This panel covers the left side of a parcel robot, and warm air from two circuit boards behind it must get out. Heights count from the floor, widths from the centreline. The roof's edge is at 169.5 mm, 197 high. Front and rear covers end on planes that lean outward by 17.5 degrees and meet the floor 150 mm before and behind the wheel axle; their outline there is 186 mm out at the top and 224 at 56 high. Metal parts lean outward: up to 86 mm before and behind the axle from 219 mm out at 47 high to 222 at 56, where they end, and beyond that, 3 mm further in, from 216 at 47 high to 219 at 58. The boards hang 166 mm high. Two upright ribs, 10 mm thick, are bonded inside, 120 mm before and behind the axle, and hold the panel. Nothing over 4 mm may get in. It takes knocks in a dry hall, and 200 are needed a year.

I form the panel from 3 mm ABS sheet over a simple mould. Its upper and lower edges lie in one flat plane, from the roof's edge down to a rim 222 mm out and 44 mm high, and the router trims the ends square to that plane. The mould draws square to that plane, 19 degrees above level, which gives the strip beside the roof its draft.

The side bulges to 228 mm low down, where its inner face clears the metal parts by about 3 mm. The rim below turns in again and clears them by 1.6 mm up to 86 mm from the axle, but by 4.6 mm beyond. That slot misses the 4 mm limit: a strip of soft foam, 3 mm thick, must be stuck to the metal behind the rim there, with a break at each rib, and leaves 1.6 mm. Towards its ends it draws in towards the outline of the front and rear covers, with a gap of 1 to 2 mm, and stands about 3 mm proud of them halfway up.

The upper side is one flat field, and the vents sit there just below the boards: two groups of seven rows, 226 holes of 3 mm, 16 cm² in all. The field lies within 5 degrees of the trimming plane, so the holes are drilled in the same set-up.

CAD program (build123d, mm):

```python
"""Left panel, drawn on its trimming plane: the origin is the middle of the lower rim, 222 mm out and 44 high; y runs up the plane and z outward, square to it."""

import math
from functools import cache
from build123d import *

SIDES = (-1, 1)
ROOF_Z = 197
WALL = 3
GAP = 1  # between covers
RAKE = 17.5
SEAM_X = 150  # where the seam plane meets the floor
ROOF_HALF = 170
PANEL_RIM = (222, 44)
PANEL_CORNER = 20
PANEL_FIELD = [(37, 184, ROOF_Z, 15), (50, 221, 111, 2.5), (50, 225, 106, 2.5), (50, 225, 64, 2), (50, 228, 59, 2), (50, 228, 48, 4)]
PANEL_ROWS = [
    (0, [(-8, 184, ROOF_Z, 20), (-8, 206, 111, 2.5), (-8, 207, 106, 2.5), (-8, 221, 64, 2), (-8, 222, 59, 2), (-8, 225, 48, 4)]),
    (4, [(22, 194, ROOF_Z, 18), (22, 227, 111, 2.5), (22, 228, 106, 2.5), (22, 228, 64, 2), (22, 228, 59, 2), (22, 228, 48, 4)]),
    (2.5, [(29, 190, ROOF_Z, 17), (31, 224, 111, 2.5), (31, 225, 106, 2.5), (30, 225, 64, 2), (30, 228, 59, 2), (30, 228, 48, 4)]),
    (2.5, [(32, 189, ROOF_Z, 16), (42, 224, 111, 2.5), (42, 225, 106, 2.5), (42, 225, 64, 2), (42, 228, 59, 2), (42, 228, 48, 4)]),
    (2.5, PANEL_FIELD),
]
VENT_D, VENT_TOP_Z, VENT_STEP = 3, 159, 5.8
VENT_ROWS = [(12, 138, 14), (11, 139, 15), (10, 140, 16), (9.5, 141, 17), (9, 135, 17), (8, 128, 17), (7, 122, 17)]  # (first x, last x, holes)


def eased(before, corner, after, blend):
    """The control points of a blend round a corner."""
    a, b = (corner + (p - corner) * min(blend / (p - corner).length, 0.46) for p in (before, after))
    return [a, corner, b]


def inward(net, wall, past):
    """The control net one wall further in. An open end stays flat, and reaches on by past."""
    count, middle = len(net[0]), sum((p for ring in net for p in ring), Vector()) / (len(net) * len(net[0]))
    normals = [[[((ring[(j + b) % count] - p) * b).cross((net[i + a][j] - p) * a).normalized() for a in SIDES if 0 <= i + a < len(net) for b in SIDES]
                for j, p in enumerate(ring)] for i, ring in enumerate(net)]
    way = -math.copysign(wall, sum(n[0].dot(p - middle) for ring, row in zip(net, normals) for p, n in zip(ring, row)))
    mitre = lambda ns: (m := sum(ns, Vector())) * (len(ns) / m.dot(m))
    moved = [[p + mitre(ns) * way for p, ns in zip(ring, row)] for ring, row in zip(net, normals)]
    for end, near in ((0, 1), (-1, -2)):
        a, b, c = net[end][1], net[end][count // 3 + 1], net[end][-2]
        normal = (b - a).cross(c - a).normalized()
        if abs(rise := normal.dot(a - net[near][1])) > 1e-6:
            level = normal.dot(a) + math.copysign(past, rise)
            moved[end] = [q + (p - q) * ((level - normal.dot(q)) / normal.dot(p - q)) for p, q in zip(moved[end], moved[near])]
    return moved


def skin(rings, wall=0, past=1):
    """A faceted loft through rings (blend, [(corner, blend), ...]) with every crease blended. With wall: the room inside it."""
    rounded = [[p for k, (corner, blend) in enumerate(ring) for p in eased(ring[k - 1][0], corner, ring[(k + 1) % len(ring)][0], blend)] for _, ring in rings]
    net = [rounded[0]]
    for k in range(1, len(rings) - 1):
        net += [list(row) for row in zip(*(eased(*line, rings[k][0]) for line in zip(*rounded[k - 1:k + 2])))]
    net.append(rounded[-1])
    net = [ring + ring[:1] for ring in (inward(net, wall, past) if wall else net)]
    around = [s for k in range(0, len(net[0]) - 1, 3) for s in (slice(k, k + 3), slice(k + 2, k + 4))]
    along = [s for k in range(0, len(net) - 1, 3) for s in (slice(k, k + 2), slice(k + 1, k + 4))][:-1]
    faces = [Face(Wire([Edge.make_bezier(*ring[s]) if len(ring[s]) > 2 else Edge.make_line(*ring[s]) for s in around])) for ring in (net[0], net[-1])]
    for patch in ([ring[s] for ring in net[t]] for t in along for s in around):
        a, b, c, d = patch[0][0], patch[0][-1], patch[-1][-1], patch[-1][0]
        flat = len(patch) == len(patch[0]) == 2 and abs((b - a).cross(d - a).normalized().dot(c - a)) < 1e-8
        faces.append(Face(Wire.make_polygon([a, b, c, d])) if flat else Face.make_bezier_surface(patch))
    return Solid(Shell(faces))


def sin(degrees):
    return math.sin(math.radians(degrees))


def cos(degrees):
    return math.cos(math.radians(degrees))


def seam_x(z):
    return SEAM_X + z * sin(RAKE) / cos(RAKE)


def both_halves(half):
    """An outline that is symmetric about its second axis."""
    return [(s * a, b) for s in (1, -1) for a, b in half[::s]]


PANEL_UP = Vector(0, ROOF_HALF - PANEL_RIM[0], ROOF_Z - PANEL_RIM[1])
PANEL = Plane((0, *PANEL_RIM), (-1, 0, 0), Vector(-1, 0, 0).cross(PANEL_UP))
FIELD_UP = Vector(0, PANEL_FIELD[0][1] - PANEL_FIELD[1][1], PANEL_FIELD[0][2] - PANEL_FIELD[1][2])
VENTS = [PANEL.to_local_coords(Vector(s * (first + k * (last - first) / (holes - 1)), *PANEL_FIELD[1][1:3]) + FIELD_UP * ((VENT_TOP_Z - row * VENT_STEP - PANEL_FIELD[1][2]) / FIELD_UP.Z))
         for s in SIDES for row, (first, last, holes) in enumerate(VENT_ROWS) for k in range(holes)]
PANEL_OUTLINE = both_halves([(seam_x(z) - GAP, PANEL.to_local_coords(Vector(0, y, z)).Y) for y, z in ((ROOF_HALF - 20, ROOF_Z), (186, 184), PANEL_RIM)])
PANEL_OUTLINE[2:4] = [(x, -0.5) for x, _ in PANEL_OUTLINE[2:4]]


def panel_rings():
    back = lambda corners: [(corners[0][0], ROOF_HALF - 35, ROOF_Z, 9), *corners, (corners[-1][0], PANEL_RIM[0] - 24, PANEL_RIM[1] - 16, 9)]
    return [(blend, [(PANEL.to_local_coords(Vector(s * (seam_x(z) - inset), y, z)), b) for inset, y, z, b in back(corners)])
            for s in (1, -1) for blend, corners in PANEL_ROWS[::s]]


def outline(points, radius):
    """A polygon with round corners; radius may be a list, with 0 for a sharp corner."""
    radii = radius if isinstance(radius, list) else [radius] * len(points)
    face = Face(Wire.make_polygon([(*p, 0) for p in points]))
    for point, r in zip(points, radii):
        if r:
            face = face.fillet_2d(r, [face.vertices().sort_by_distance((*point, 0))[0]])
    return face if face.normal_at().Z > 0 else -face


def shell(rings, wall):
    return skin(rings) - skin(rings, wall)


def panel_outline():
    return outline(PANEL_OUTLINE, [0, 0, PANEL_CORNER, PANEL_CORNER, 0, 0])


@cache
def make_right_panel():
    with BuildPart() as panel:
        add(shell(panel_rings(), WALL))
        with BuildSketch():
            add(panel_outline())
        extrude(amount=40, mode=Mode.INTERSECT)
    return panel.part


with BuildPart() as panel:
    add(make_right_panel())
    with Locations(*VENTS):
        Hole(VENT_D / 2, WALL + 1)

result = panel.part
```
